We need a seat for the outer bearing housing of a chain drive's middle shaft, on the outside of a welded chain case. Take the shaft's axis and the case plate's outer face as datum.

- The case plate is 4 mm steel with an 86.4 mm opening round the axis.
- The housing has an 84.0 mm spigot, 14 mm long, which must not stand out inside the plate. Its flange is 112 mm across, with six M8 screws on a 98 mm circle that reach 8 mm past it.
- A sprocket 83.2 mm across passes through at assembly.
- A hatch cover's edge and the plate's top edge both lie 62 mm from the axis.

The bearing brings up to 7.6 kN, square to the shaft. Mud and water reach the outside. We build 400 a year.

The seat has to lift the flange clear of the plate, give six screws their thread and let the sprocket through. A flat ring does all three. It is laser-cut from S235, which welds readily to the case, then tapped, tumbled, and coated after welding.

- **Thickness 10 mm.** With the 4 mm plate it takes up the 14 mm spigot exactly. The screws' 8 mm of thread, one diameter, ends inside the ring, so no hole into the case is needed.
- **Bore 84.4 mm.** The sprocket passes with 0.6 mm a side and the spigot has 0.2.
- **Outside 116 mm.** This leaves 5 mm of metal outside each thread, and 4 mm to the hatch cover and the plate's edge for the weld.

The spigot is loose, so the clamped face carries the load. Six M8 screws at about 17 kN each, with friction of 0.15, hold 15 kN against 7.6.

CAD program (CadQuery, mm):

```python
"""Jackshaft pad."""

import cadquery as cq

PAD_T = 10
PAD_BORE = 84.4  # the small sprockets pass it
JACK_PCD = 98
JACK_PAD = 116

result = (
    cq.Workplane("XY")
    .circle(JACK_PAD / 2)
    .circle(PAD_BORE / 2)
    .extrude(PAD_T)
    .faces("<Z")
    .workplane(origin=(0, 0, 0))
    .polarArray(JACK_PCD / 2, 0, 360, 6)
    .hole(8)  # tapped M8
)
```
